A leg of a cargo drone's landing gear is a slanting tube, and the block above it has a level face. This part joins them.

Take the centre of the tube's upper cut end as datum, z up along the tube. The tube is 28 mm outside with a 1.5 mm wall. A 5.5 mm cross hole runs through it along y, 28 mm below the datum. The block's face crosses the z axis at 16 mm, and its normal points along (0.297, −0.148, 0.943). An M8 screw comes through the block along that normal, at the axis, and reaches 14.2 mm past the face.

With the aircraft's whole weight on one skid, the joint takes 422 N and 35 N m. Expect mud and wet grass. Crews must be able to change a leg on site. Make 600 a year.

Most of this joint is round, so it is turned from 6061-T6 bar. The slanted face is then milled, the thread tapped square to it, and the part anodised against mud.

A 24.8 mm spigot slides into the tube's 25 mm bore. It is 42 mm long and reaches 14 mm past the cross bolt, so it backs the tube where the bolt's holes weaken it. The head has the tube's own 28 mm diameter and fills the wedge up to the block.

Rocking over the face's edge, 14 mm from the screw, 35 N m pulls the M8 with 2.5 kN. The thread is 17 mm deep, which takes all 14.2 mm of the screw with room to spare. The angled M8 hole ends well above the cross hole. Undoing one screw frees the leg from the block.

CAD program (build123d, mm):

```python
"""Left leg plug."""

import math
from build123d import *

def sin(degrees):
    return math.sin(math.radians(degrees))


def cos(degrees):
    return math.cos(math.radians(degrees))


def tan(degrees):
    return math.tan(math.radians(degrees))


TAP_DRILL = {3: 2.5, 4: 3.3, 5: 4.2, 6: 5.0, 8: 6.8}
CLEAR = {3: 3.4, 4: 4.5, 5: 5.5, 6: 6.6, 8: 9.0}
TAP_RUNOUT = 3  # drilled beyond a blind thread
LEG_D = 28
LEG_SPLAY = 17.5
LEG_LEAN = 8.5
PLUG_HEAD, PLUG_L, PLUG_SCREW, PLUG_THREAD, SPIGOT_D = 16, 42, 28, 17, 24.8


def outline(corners):
    """A flat face through corners (x, y) or (x, y, radius)."""
    spots, ends = [Vector(*c[:2]) for c in corners], []
    for k, corner in enumerate(corners):
        here, radius = spots[k], corner[2] if len(corner) > 2 else 0
        back, on = (spots[k - 1] - here).normalized(), (spots[(k + 1) % len(spots)] - here).normalized()
        half = back.get_angle(on) / 2
        ends.append((here + back * radius / tan(half), here + (back + on).normalized() * radius * (1 / sin(half) - 1), here + on * radius / tan(half)) if radius else (here,))
    edges = []
    for end, following in zip(ends, ends[1:] + ends[:1]):
        if len(end) == 3:
            edges.append(Edge.make_three_point_arc(*end))
        if (following[0] - end[-1]).length > 1e-6:
            edges.append(Edge.make_line(end[-1], following[0]))
    face = Face(Wire(edges))
    return face if face.normal_at().Z > 0 else -face


def blind_thread(size, depth):
    """The room of a blind tapped hole, down from z = 0."""
    core, floor = TAP_DRILL[size] / 2, -depth - TAP_RUNOUT
    return Solid.revolve(Plane.XZ * outline([(0, 0), (size / 2, 0), (size / 2, -depth), (core, -depth), (core, floor), (0, floor - core / tan(70))]), 360, Axis.Z)


def facing(at, way):
    return Location(Plane(at, z_dir=way))


def point(frame, *at):
    return tuple((frame * Pos(*at)).position)


def direction(frame, *way):
    return tuple((Vector(point(frame, *way)) - frame.position).normalized())


def plug_face(hand):
    """The level face of a leg plug, in the plug's frame."""
    return facing((0, 0, PLUG_HEAD), direction(Rot(0, LEG_SPLAY, 0), 0, hand * sin(LEG_LEAN), cos(LEG_LEAN)))


PLUG_PROFILE = [(SPIGOT_D / 2 - 1, -PLUG_L), (SPIGOT_D / 2, 1 - PLUG_L), (SPIGOT_D / 2, 0), (LEG_D / 2, 0), (LEG_D / 2, PLUG_HEAD + 6)]
hand = -1

with BuildPart() as plug:
    revolve(Plane.XZ * outline([(0, -PLUG_L), *PLUG_PROFILE, (0, PLUG_HEAD + 6)]), Axis.Z)
    split(bisect_by=Plane(plug_face(hand)), keep=Keep.BOTTOM)
    add(plug_face(hand) * blind_thread(8, PLUG_THREAD), mode=Mode.SUBTRACT)
    with Locations(facing((0, 0, -PLUG_SCREW), (0, 1, 0))):
        Cylinder(CLEAR[5] / 2, 2 * LEG_D, mode=Mode.SUBTRACT)

result = plug.part
```
